A sapphire piston breaks if it is clamped out of line. Its steel base therefore sits loosely in a moving slide, and a screwed gland keeps it from falling out. That gland is your part.

Taking the slide's front face as zero: the socket behind it is threaded M10 x 1 to 13.5 deep and has a flat floor at 15.05. The piston's base has a flange 8 mm across and 3 thick, which rests on that floor, and a 5 mm shank that comes out forwards. The base must be free to shift a little sideways but have almost no play along the axis. In front, a cup of 17 mm bore leaves 4 mm of room at full advance.

Pressure pushes the piston against the floor. Only the return stroke pulls on the gland, with about 16 N of seal friction. Solvent may drip here. It must come out with an ordinary spanner. With the cup off, the gland's head at full advance still lies 5 mm deep in a hole of 22 mm, and the piston stands out of it. Thread-locking compound keeps the gland from working loose.

With only 16 N to hold, strength doesn't matter here; the length does. The gland is 12 mm long under its head. With the 3 mm flange that makes 15 in a socket of 15.05, so once the head is tight on the slide's face the piston has 0.05 mm of end play and isn't clamped. Three lengths share that 0.05, and ordinary turning can use it up or treble it. So measure the socket's depth and the flange's thickness, and turn the gland's length to their difference less 0.05, within 0.02 either way. Put the compound only on the threads next to the head, so that none reaches the piston's base, and feel after tightening, before it sets, that the base still shifts sideways. If it doesn't, face the gland's inner end until it does.

The bore is 5.2 mm round a 5 mm shank. That lets the piston move 0.1 mm to each side and settle on the axis of its seal.

Hexagon bar of 316, 12 mm across flats, gives the spanner its grip without milling, so the whole part comes off the lathe. An open-ended spanner can't reach the head in its 22 mm hole, but a 12 mm tube spanner, about 17 mm outside, slips over the piston and does. The head is 3 mm high, which leaves 1 mm in front at full advance, and its corners measure 13.9 mm, well inside the 17 mm cup.

Under the head the thread stops 2 mm short, in a neck of 8.6 mm, so the head can seat flat.

The part in FreeCAD (millimetres):

```python
"""Piston gland. Holds the piston's base in the carrier, free to find the seal's axis."""

import math
import FreeCAD as App
import Part
from FreeCAD import Vector

GLAND_THREAD = 10
GLAND_LENGTH = 12
GLAND_HEAD = 3
GLAND_HEX = 12
HOLDER_D = 5


def rod(d, z0, z1):
    return Part.makeCylinder(d / 2, z1 - z0, Vector(0, 0, z0))


def hexagon(across_flats, z0, z1):
    r = across_flats / 2 / math.cos(math.radians(30))
    corners = [Vector(r * math.cos(math.radians(60 * i)), r * math.sin(math.radians(60 * i)), z0) for i in range(6)]
    section = Part.Face(Part.makePolygon(corners + corners[:1]))
    return section.extrude(Vector(0, 0, z1 - z0))


gland = rod(GLAND_THREAD - 1.4, 0, 2).multiFuse([
    rod(GLAND_THREAD, 2, GLAND_LENGTH - 0.7),
    Part.makeCone(GLAND_THREAD / 2, (GLAND_THREAD - 1.4) / 2, 0.7, Vector(0, 0, GLAND_LENGTH - 0.7)),
    hexagon(GLAND_HEX, -GLAND_HEAD, 0),
])
gland = gland.cut(rod(HOLDER_D + 0.2, -GLAND_HEAD, GLAND_LENGTH))

result = gland.removeSplitter()
Part.show(result)
```
